Design the part that holds a rotary hammer beside a robot's wrist. 10 a year.

Datum: the wrist flange's axis, x toward the hammer.
- Hammer: 3.1 kg, spindle upright at (195, 0), held by its 43 mm collar, which is 21 mm long. Drilling pushes down with 200 N.
- Four rubber mounts below, each 25 mm wide with an M6 thread: (−28, ±38) and (135, ±24). Their screws come from above.
- Support under the hammer's grip: hangs from this part at y = 52, on two M5 screws driven along y at x = 187 and 203.
- Dust shroud on top: M4 screws from above at (195, ±39).
- Suction tube: 40 mm wide, passes upright at (140, 66).
- Camera below: M4 screws from above at (81, 83) and (81, 133). It looks up: its lens housing stands 18 mm above its seat, at x = 26 to 64 and y = 72 to 144, and must stay uncovered.
- Ball handle below: M6 stud at (117, 132).

Expect vibration and dust. The arm's payload is limited, so keep it light.

Almost everything here mounts flat, so one plate can hold it all. It is 15 mm of 6061-T6: the outline is cut by laser, then collar bore and slit are milled, and holes and threads follow in a jig.

The thrust acts 60 mm beyond the nearer mounts and makes 12 N m. The plate is 88 mm wide there, less two holes, and sees about 4 MPa. The thickness serves the clamp instead: it grips 15 of the collar's 21 mm, and leaves metal round the M5 threads in the edge.

The 43 mm bore is slit by 2 mm out to two ears, which an M6 screw draws together. The hammer thus comes out with one clamp screw, once its support is off.

A notch lets the suction tube pass with at least 6 mm of room, and an arm beside it carries camera and handle. A window of 110 × 44 mm saves 0.19 kg.

The part in CadQuery (millimetres):

```python
"""Carrier. The hammer is clamped by its collar, and stands on the stay that hangs from the edge."""

import cadquery as cq

CARRIER_T = 15
DAMPERS = [(x, side * y) for x, y in ((-28, 38), (135, 24)) for side in (-1, 1)]
DRILL_X = 195
COLLAR_D = 43
SUCTION_AT = (140, 66)
SHROUD_D = 64
CARRIER_Y = 52
STAY_PITCH = 16
CAMERA_AT, CAMERA_PITCH, KNOB_AT = (81, 108), 50, (117, 132)  # the camera's screws
PITCH = {3: 0.5, 4: 0.7, 5: 0.8, 6: 1, 8: 1.25, 10: 1.5, 22: 1.5}
CLEAR = {3: 3.4, 4: 4.5, 5: 5.5, 6: 6.6, 8: 9, 10: 11}


def outline(points, height):
    """A plate through corners (x, y) or (x, y, radius)."""
    plate = cq.Workplane("XY").polyline([p[:2] for p in points]).close().extrude(height)
    for x, y, r in [p for p in points if len(p) == 3]:
        plate = plate.edges(cq.selectors.NearestToPointSelector((x, y, height / 2))).fillet(r)
    return plate


def pair(pitch, middle=0):
    return middle - pitch / 2, middle + pitch / 2


def rods(points, d):
    return cq.Workplane("XY").pushPoints(points).circle(d / 2).extrude(CARRIER_T)


def tap(plane, points, m, depth):
    """Blind threads, drilled three pitches deeper."""
    thread = plane.pushPoints(points).circle(m / 2).extrude(depth)
    core = plane.pushPoints(points).circle(round(m - PITCH[m] + 0.04, 1) / 2).extrude(depth + 3 * PITCH[m])
    return thread.union(core)


CAMERA_HOLES = [(CAMERA_AT[0], y) for y in pair(CAMERA_PITCH, CAMERA_AT[1])]
SHROUD_HOLES = [(DRILL_X, y) for y in pair(SHROUD_D + 14)]
COLLAR_SCREW_X, COLLAR_EAR, SLIT = DRILL_X + 40, 14, 2
STAY_HOLES = [(x, 0) for x in pair(STAY_PITCH, DRILL_X)]

nose = COLLAR_SCREW_X + 10
carrier = outline(
    [
        (-42, -52, 12),
        (DRILL_X + 14, -52, 20),
        (DRILL_X + 30, -COLLAR_EAR, 6),
        (nose, -COLLAR_EAR),
        (nose, COLLAR_EAR),
        (DRILL_X + 30, COLLAR_EAR, 6),
        (DRILL_X + 22, CARRIER_Y, 8),
        (SUCTION_AT[0] + 30, CARRIER_Y, 10),
        (SUCTION_AT[0] + 22, 36, 10),
        (SUCTION_AT[0] - 26, 36, 10),
        (SUCTION_AT[0] - 26, 100, 10),
        (KNOB_AT[0] + 14, 114, 10),
        (KNOB_AT[0] + 14, 148, 12),
        (CAMERA_AT[0] - 12, 148, 12),
        (CAMERA_AT[0] - 12, 52, 12),
        (-42, 52, 12),
    ],
    CARRIER_T,
)

collar_slit = cq.Workplane("XY", origin=(DRILL_X, 0, 0)).box(
    nose - DRILL_X, SLIT, CARRIER_T, centered=(False, True, False)
)
collar_screw = cq.Workplane("XZ", origin=(COLLAR_SCREW_X, 0, CARRIER_T / 2))
stay_edge = cq.Workplane("XZ", origin=(0, CARRIER_Y, CARRIER_T / 2))
window = cq.Workplane("XY").center(45, 0).rect(110, 44).extrude(CARRIER_T).edges("|Z").fillet(12)

carrier = (
    carrier.cut(rods([(DRILL_X, 0)], COLLAR_D))
    .cut(collar_slit)
    .cut(collar_screw.circle(CLEAR[6] / 2).extrude(COLLAR_EAR))
    .cut(collar_screw.circle(6 / 2).extrude(-COLLAR_EAR))
    .cut(rods(DAMPERS, CLEAR[6]))
    .cut(rods(CAMERA_HOLES, CLEAR[4]))
    .cut(rods(SHROUD_HOLES, 4))
    .cut(rods([KNOB_AT], 6))
    .cut(tap(stay_edge, STAY_HOLES, 5, 13))
    .cut(window)
)

result = carrier
```
